In each of a heater's four rods, a live core wrapped in thin insulating film, 4 x 16.4 mm in section and 103 mm long, gives off 300 W, and this part must press on the film's two broad faces and carry the heat to fins 83 mm long and 20 mm high on either side. From the rod's centre, frames hold it at both ends with walls between 42.3 and 44.7 mm, in openings 6.3 x 20.2 mm; the surface path from the film's open ends to this part's metal must be at least 6.3 mm, as the heater has no earth. It runs near 170 °C, and 80,000 are needed a year.

Heat has to leave the wrapped core evenly through both broad faces, without harm to the film. I saw the part from a flat extruded tube of 6063 aluminium. The core slides in, and the tube is then pressed flat on it.

Once pressed, it is 6 x 20 mm outside, to match the fins and the frames' openings. The 1 mm wall costs almost no temperature: 150 W through 84 x 15.6 mm is 114 kW/m², and 114,000 x 0.001 / 200 = 0.6 K.

The pressed bore is 4 x 18 mm. It touches the film's broad faces and leaves 0.8 mm free at each narrow edge, so the 0.5 mm inner corner radii stay clear of the film.

The model shows the tube as extruded, 6.2 x 20 mm outside with a 4.2 mm bore. Extruded to its pressed size it would not take the core, as bore and core would both measure 4 mm. The narrow walls are hollow on the outside, 0.2 mm deep and 2.8 mm wide, so that they fold inward under the press. Folding at mid-height, they move in by about √(2.1² - 2.0²) = 0.64 mm, within the 0.8 mm that is free; outward they would no longer enter the 20.2 mm openings. As the press bears on the broad walls, it tends to bow the narrow ones outward, so it needs cheeks 20.1 mm apart that hold them in. The inward fold leaves 0.16 mm, so the core, which could otherwise lie up to 0.8 mm off centre, must be held central by its projecting ends while the tube is pressed, or a fold would crush the film. A trial pressing has to confirm the fold and that the film comes through it whole.

The length is 90 mm. The ends must reach through the frames' walls, which takes 89.4 mm, and must leave the surface path, which allows 90.4 mm. At 90 mm the film stands out 6.5 mm at each end. The sawn ends are deburred, since a burr would cut the film.

The model, in build123d:

```python
"""Tube, as extruded; pressed on the core, it is 0.2 mm thinner."""

from build123d import *

FRONT = Plane.XZ
TUBE_W = 6  # once pressed
TUBE_H = 20
TUBE_L = 90
TUBE_WALL = 1
TUBE_R = 1.5
SQUEEZE = 0.2
HOLLOW = 0.2
HOLLOW_R = 5

width = TUBE_W + SQUEEZE

with BuildPart() as tube:
    with BuildSketch(FRONT):
        RectangleRounded(width, TUBE_H, TUBE_R)
        RectangleRounded(width - 2 * TUBE_WALL, TUBE_H - 2 * TUBE_WALL, TUBE_R - TUBE_WALL, mode=Mode.SUBTRACT)
        # Hollow outside, the narrow walls fold inward under the press
        with Locations(*[(0, side * (TUBE_H / 2 + HOLLOW_R - HOLLOW)) for side in (-1, 1)]):
            Circle(HOLLOW_R, mode=Mode.SUBTRACT)
    extrude(amount=TUBE_L / 2, both=True)

result = tube.part
```
